The dirt container of a pool robot has a window in each end wall, through which water leaves and dirt must not.

Datum: the window's lower front corner; y runs rearward, z up.
- The window is 60 mm long. Its front edge is 117 mm high and its rear edge 72, with a straight slope between.
- The wall is polypropylene, 2 mm thick and flat, with at least 8 mm of solid wall round the window. It is moulded at some 230 °C with the filter already in place.
- Grains of 0.2 mm must be held back.
- Pressure across it: up to 3 kPa when clogged. It is hosed and brushed clean every week.
- Chlorinated water, 10 to 35 °C.
- The left and right windows mirror each other.
- 40,000 a year.

Grains of 0.2 mm set the opening, and I choose a woven polyester monofilament with 180 µm meshes. Smooth single threads rinse clean, where a felt would hold the dirt. Polyester melts at about 255 °C, so it survives having polypropylene moulded round it.

The panel is the window's shape with about 5 mm added on every side, which makes it 70 mm long, 131.5 high in front and 80 behind. That lap is what the wall grips, and it stays inside the 8 mm of solid plastic. When clogged, the window carries 3 kPa × 57 cm² = 17 N, shared by 320 mm of edge, so 5 mm is ample.

The cloth is 0.5 mm thick and has no right or wrong side, so one outline turned over serves both windows. It is cut from the roll on a steel-rule die, with 3 mm corners.

The model, in CadQuery:

```python
"""Side mesh, drawn flat: x runs rearward, y up and z through the cloth. The window's lower front corner lies at x = 157, y = 48."""

import cadquery as cq

BASKET_Y = (143, 231)
MESH = 0.5
FRONT_PANE = (48, 184)
PANE_LAP = 5


def grown(span, by):
    return span[0] - by, span[1] + by


def side_pane(lap):
    front, rear = grown(BASKET_Y, lap - 14)
    return [(front, FRONT_PANE[0] - lap), (rear, FRONT_PANE[0] - lap), (rear, 120 + 0.6 * lap), (front, 165 + 1.9 * lap)]


def sheet(outline, thickness, radius):
    """A flat piece cut from sheet."""
    return cq.Workplane("XY").polyline(outline).close().extrude(thickness).edges("|Z").fillet(radius)


result = sheet(side_pane(PANE_LAP), MESH, 3)  # polyester monofilament, 180 micron
```
